Each arm of a racing quadcopter ends under a motor, and that end hits the ground first. We need a bumper for it that is also the foot the craft stands on.

Datum: the motor's axis, with u outward along the arm.

- The arm is 4 mm thick and 10 mm wide, up to u -12. Its end then follows four lobes of 3.6 mm radius centred at (±4.24, ±4.24), joined by hollow curves, and a tip of 1.4 mm radius centred at u 14.2.
- Four M2 screws sit at the lobes' centres. Their heads, 3.8 mm across and 2 mm high, bear on the arm's underside and mustn't touch the ground.
- Between them a 5.5 mm hole runs through the arm on the datum, under the motor's shaft end.
- The motor, 18 mm across, stands on the arm's top. Three leads leave it inward along the arm.
- Knocks of 50 N come at the tip, on concrete or wet grass. It must stay on.
- 2,000 a year.

It has to give under a knock and spring back, so it is TPU. At 2,000 a year a mould pays, and moulded TPU has no layers to split when it is stretched over the arm.

It is a shoe that follows the arm's outline with a wall 2.1 mm thick from the floor to the arm's top, open on the inner side from u -10 so that arm and leads pass. The floor is 2.2 mm thick, which keeps the 2 mm screw heads 0.2 mm off the ground. Its holes are 3.6 mm, so they grip the 3.8 mm heads, while the heads still clamp hard on the arm itself.

Above the arm a lip hooks 0.5 mm over the edge. That undercut is small enough for soft TPU to be pulled off the core, once the steel outside the wall is gone and the wall can stretch. The lip is cut back to 0.2 mm clear of the motor, so it holds mainly round the tip. The rim rises toward the tip, where knocks come.

The outer walls and the end faces at u -10 lean out 1 degree toward the rim, so that the outer half of the mould draws off downward first. If they drew in, the steel round them would leave on the core's side and hold them tight while the lip, which stands 0.6 mm in from the wall below it, has to pass the core. The rim's outer edge is square for the same reason. The mould parts along it, whereas a rounding would lie in steel on the core's side and hold the lip from outside.

The part in CadQuery (millimetres):

```python
"""Motor guard. Stretches over the arm's end and hooks over its edge; its rim rises toward the tip."""

import math
import cadquery as cq

ARM_W = 10
BOTTOM_T = 4
M2_HEAD_D, M2_HEAD_H = 3.8, 2  # ISO 4762
GUARD_FLOOR = M2_HEAD_H + 0.2  # the craft stands on its guards; the motor screws' heads lie sunk in them
MOTOR_PCD = 12  # four M2, the 13xx to 16xx motor pattern
CLIP_RELIEF = 5.5  # under the motor's shaft end
MOTOR_HOLES = [(MOTOR_PCD / 2 * math.cos(a), MOTOR_PCD / 2 * math.sin(a)) for a in map(math.radians, (45, 135, 225, 315))]
LOBE = MOTOR_HOLES[0][0]
PAD_HALF = [(-12, -ARM_W / 2 - 6, -6), (-LOBE, -LOBE, 3.6), (0, -10.8, -4), (LOBE, -LOBE, 3.6), (18.2, -15.1, -14)]
PAD_TIP = (14.2, 0, 1.4)
DRAFT = 1
MOUTH = 0.4
GUARD_WALL, GUARD_PLAY, GUARD_MOUTH, GUARD_RISE, GUARD_LIP, GUARD_EDGE = 2.1, 0.05, -10, 1.2, 0.8, 0.8
GUARD_HOOK, HOOK_SLOPE, BASE_PLAY = 0.5, 25, 0.2  # the rim hooks over the arm's edge, and stays clear of the motor
HEAD_GRIP = M2_HEAD_D - 0.2  # the floor grips the screws' heads, which bear on the arm itself
MOTOR_D = 18


def belt(circles, grow=0):
    """The wire of a belt laid anticlockwise round circles (x, y, r), grown by so much."""
    normals = [math.atan2(y1 - y0, x1 - x0) - math.acos((r0 - r1) / math.hypot(x1 - x0, y1 - y0))
               for (x0, y0, r0), (x1, y1, r1) in zip(circles, circles[1:] + circles[:1])]
    arcs = []
    for (x, y, r), on, off in zip(circles, normals[-1:] + normals, normals):
        sweep = (off - on) % math.tau if r > 0 else -((on - off) % math.tau)
        arcs.append([cq.Vector(x + (r + grow) * math.cos(on + sweep * t), y + (r + grow) * math.sin(on + sweep * t), 0)
                     for t in (0, 0.5, 1)])
    return cq.Wire.assembleEdges([edge for arc, after in zip(arcs, arcs[1:] + arcs[:1])
                                  for edge in (cq.Edge.makeThreePointArc(*arc), cq.Edge.makeLine(arc[2], after[0]))])


def motor_pad():
    return PAD_HALF + [PAD_TIP] + [(u, -v, r) for u, v, r in reversed(PAD_HALF)]


def drafted(circles, height, grow=0, z=0, draft=DRAFT):
    """A loft that rises from z and draws in by the draft."""
    return cq.Solid.makeLoft(
        [belt(circles, grow - rise * math.tan(math.radians(draft))).moved(cq.Location(cq.Vector(0, 0, z + rise)))
         for rise in (0, height)],
        True,
    )


def mouth(bore):
    """The lead-in of a bore that starts at z = 0 and runs along +z."""
    return cq.Solid.makeCone(bore / 2 + MOUTH, bore / 2, MOUTH)


arm_top, outline = GUARD_FLOOR + BOTTOM_T, motor_pad() + [(-20, 0, ARM_W / 2)]
height = arm_top + GUARD_LIP
mouth_top = (GUARD_MOUTH - height * math.tan(math.radians(DRAFT)), height)

side = (
    cq.Workplane("XZ")
    .moveTo(GUARD_MOUTH, 0)
    .lineTo(*mouth_top)
    .lineTo(0, height)
    .tangentArcPoint((20, height + GUARD_RISE), relative=False)
    .lineTo(20, 0)
    .close()
    .extrude(MOTOR_D, both=True)
)

# Walls and end faces lean out toward the rim: the outer steel draws off downward first, and parts along the rim's square outer edge.
guard = (
    cq.Workplane(obj=drafted(outline, 2 * height, GUARD_PLAY + GUARD_WALL, draft=-DRAFT))
    .intersect(side)
    .faces("<Z")
    .edges("not <X")
    .chamfer(GUARD_EDGE)
    .cut(cq.Workplane(obj=drafted(outline, BOTTOM_T, GUARD_PLAY, GUARD_FLOOR, -DRAFT)))
    .cut(cq.Workplane(obj=drafted(outline, GUARD_LIP + GUARD_RISE, -GUARD_HOOK, arm_top, -HOOK_SLOPE)))
    .cut(cq.Workplane("XY", origin=(0, 0, arm_top)).circle(MOTOR_D / 2 + BASE_PLAY).extrude(height))
    .cut(cq.Workplane("XY").circle(CLIP_RELIEF / 2).extrude(arm_top))
    .cut(cq.Workplane("XY").pushPoints(MOTOR_HOLES).circle(HEAD_GRIP / 2).extrude(arm_top))
    .cut(cq.Workplane("XY").pushPoints(MOTOR_HOLES).eachpoint(lambda loc: mouth(HEAD_GRIP).moved(loc)))
)

result = guard
```
